In an oil-filled hand compass, this is the pointer that the Earth's field, about 20 microtesla in the horizontal, turns to north. It is staked onto a hub with a 2.6 mm spigot and a 4 mm collar, and hangs with its underside 2 mm below the pivot's point; measured from the pivot's axis, its ends should pass over dial ticks that run from 14.7 to 16.7 mm radius, 2.75 mm below it, inside a wall at 19.7 mm. It must hang level in central and northern Europe, where the field pulls the north end down, and show at a glance which end is north; 100,000 a year, in use from -20 to +50 °C.

The needle has to be its own magnet, so I use hard spring steel strip, 0.3 mm thick, which keeps its magnetism. One stroke of a compound die pierces and blanks it; paint and magnetising follow.

The blade is 2.3 mm wide and, with its corners rounded to R 0.4, about 31.3 mm long. Its ends reach 15.5 and 15.8 mm from the axis, over the ticks and well off the wall.

The two ends differ on purpose. The north end tapers over 2.4 mm, the south end over only 1.15 mm. The longer point has less steel in it, which offsets the downward pull of the field. It doesn't show north at a glance, though: with black paint all over, a taper 1.25 mm longer would be all that tells the ends apart, and whoever takes the wrong end for north walks 180° astray. So I have the north arm painted red, from the eye to the point, about 12.7 mm long, and the rest black. The red goes on in place of the black and equally thick, as a second coat would weigh the north end down again. The red arm must then be magnetised as north, and each needle's polarity checked, since a reversed one misleads just as badly.

In the middle, the blade widens to a 5.6 mm eye round a 2.7 mm hole. That leaves a web of 1.45 mm to take the staking, and a full seat for the hub's collar.

The part in CadQuery (millimetres):

```python
"""Needle. Magnetised with its north end toward -y; that arm is painted red, the rest black."""

import cadquery as cq

needle_l = 32
needle_w = 2.3
needle_eye = 5.6
needle_t = 0.3
needle_hole, needle_corner, north_point = 2.7, 0.4, 2.4  # the longer point lightens the north end against the field's dip


def needle_outline():
    w, tip = needle_w / 2, needle_l / 2
    return [(0, -tip), (w, north_point - tip), (w, tip - w), (0, tip), (-w, tip - w), (-w, north_point - tip)]


eye = cq.Workplane("XY").circle(needle_eye / 2).extrude(needle_t)

needle = (
    cq.Workplane("XY")
    .polyline(needle_outline())
    .close()
    .extrude(needle_t)
    .union(eye)
    .edges("|Z")
    .filter(lambda e: abs(e.Center().y) > needle_w / 2)
    .fillet(needle_corner)
    .faces(">Z")
    .workplane(origin=(0, 0, 0))
    .hole(needle_hole)
)

result = needle
```
